The wheel of a small carrier has a foam-filled tyre that can't be levered over a rim, so the rim is split. This is the half toward the vehicle.

Datum: the wheel's axis, and the plane where the halves meet.
- Tyre: bead seat 203.2 mm; the inner bead's outer side is 59 mm from the plane. The sidewall leaves 244 mm for the lip.
- Hub: a 69.6 mm spigot and a cross-shaped face 138 mm across, its four arms 28 mm wide, with four M10 screws on a 110 mm circle.
- Other half: four M6 studs on a 120 mm circle, midway between the screws, pass through this one. Each has a 7.5 mm collar at its root, which enters the hole, and a nut 14.2 mm across, which sits on this half between the hub's arms.
- Load: 570 N standing, an estimated 7 kN for an instant off a kerb, and 176 N m of drive torque.
- Mud and stones; 1,200 a year.

At 1,200 a year I spin it from a round blank over one former, which avoids a set of press tools. S355 sheet 1.5 mm thick forms well and keeps the wheel light.

The middle is flat over 150 mm, so the hub's 138 mm face bears fully. A 4 mm step and a narrow ring round the flat stiffen it. From there a steep cone runs out to the 203.2 mm seat. Beyond it a flange, 242 mm across its turned-out lip, holds the bead.

The bore is 70 mm and centres on the spigot. Screw holes are 11 mm. The stud holes are 8 mm, so the studs find their way in without fighting the spigot. Full torque puts 176 / (4 x 0.055) = 800 N on each screw. The kerb load has to be tested.

The model, in FreeCAD:

```python
"""Inner rim."""

import math

import FreeCAD as App
import Part
from FreeCAD import Vector

TRACK = 942
RIM_D, RIM_T = 242, 1.5
BEAD_D = 203.2
BEAD_W = 92
DISH_D, DISH_X, DISH_FLAT, DISH_STEP = 182, 484, 150, 4  # the bottom of the rim, the plane where its halves meet, and the ring round the flat
RIM_BORE, WHEEL_PCD, WHEEL_SCREW = 70, 110, 10  # 4 x 110 wheel pattern
RIM_STUD_PCD = 120
RIM_STUD_HOLE = 8
RIM_STUDS = [App.Rotation(Vector(0, 0, 1), 45 + 90 * i).multVec(Vector(RIM_STUD_PCD / 2, 0, 0)) for i in range(4)]
OUTER_RIM_DEPTH = TRACK / 2 + BEAD_W / 2 - DISH_X  # from the joint to the tyre's bead
INNER_RIM_DEPTH = BEAD_W - OUTER_RIM_DEPTH
RIM_SEAT, RIM_LIP, RIM_RIDGE_D, RIM_RIDGE, RIM_RADII = 14, 9, 220, 2, (3, 4.5, 4, 12, 6, 3, 4.5, 3)


def rim_lines(depth):
    """Corners and radii of the face that shows and of the back of a rim half, from the axis to the lip."""
    seat, lip, ring, flange = BEAD_D / 2 - RIM_T, RIM_D / 2 - RIM_T, RIM_T + DISH_STEP, depth + RIM_T
    face = [Vector(x, 0, z) for x, z in ((0, RIM_T), (DISH_FLAT / 2, RIM_T), (DISH_FLAT / 2 + DISH_STEP, ring), (DISH_D / 2, ring), (seat, depth - RIM_SEAT), (seat, flange),
                                         (RIM_RIDGE_D / 2, flange), (RIM_RIDGE_D / 2 + 1.5 * RIM_RIDGE, flange + RIM_RIDGE), (lip, flange + RIM_RIDGE), (lip, depth + RIM_LIP))]
    normals = [Vector(b.z - a.z, 0, a.x - b.x).normalize() for a, b in zip(face, face[1:])]
    pairs = list(zip(normals[:1] + normals, normals + normals[-1:]))
    back = [p + (m + n) * (RIM_T / (1 + m.dot(n))) for p, (m, n) in zip(face, pairs)]
    return (face, RIM_RADII), (back, [r + math.copysign(RIM_T, -m.cross(n).y) for r, (m, n) in zip(RIM_RADII, pairs[1:])])


def fillet_polyline(points, radii):
    """Edges of a polyline with its inner corners rounded."""
    edges, start = [], points[0]
    for a, p, b, r in zip(points, points[1:], points[2:], radii):
        u, v = (a - p).normalize(), (b - p).normalize()
        half = u.getAngle(v) / 2
        p1, p2 = p + u * (r / math.tan(half)), p + v * (r / math.tan(half))
        middle = p + (u + v).normalize() * (r / math.sin(half) - r)
        edges += [Part.LineSegment(start, p1).toShape(), Part.Arc(p1, middle, p2).toShape()]
        start = p2
    return edges + [Part.LineSegment(start, points[-1]).toShape()]


def hole(radius, x=0, y=0):
    return Part.makeCylinder(radius, RIM_T + 2, Vector(x, y, -1))


def rim_half(depth):
    (face, face_radii), (back, back_radii) = rim_lines(depth)
    edges = fillet_polyline(face, face_radii)
    edges.append(Part.LineSegment(face[-1], back[-1]).toShape())
    edges += reversed(fillet_polyline(back, back_radii))
    edges.append(Part.LineSegment(back[0], face[0]).toShape())
    profile = Part.Face(Part.Wire(edges))
    rim = profile.revolve(Vector(0, 0, 0), Vector(0, 0, 1), 360)
    rim = rim.cut(hole(RIM_BORE / 2))
    for x, y in ((1, 0), (0, 1), (-1, 0), (0, -1)):
        rim = rim.cut(hole(WHEEL_SCREW / 2 + 0.5, x * WHEEL_PCD / 2, y * WHEEL_PCD / 2))
    return rim


rim = rim_half(INNER_RIM_DEPTH)
for stud in RIM_STUDS:
    rim = rim.cut(hole(RIM_STUD_HOLE / 2, stud.x, stud.y))

result = rim
Part.show(result)
```
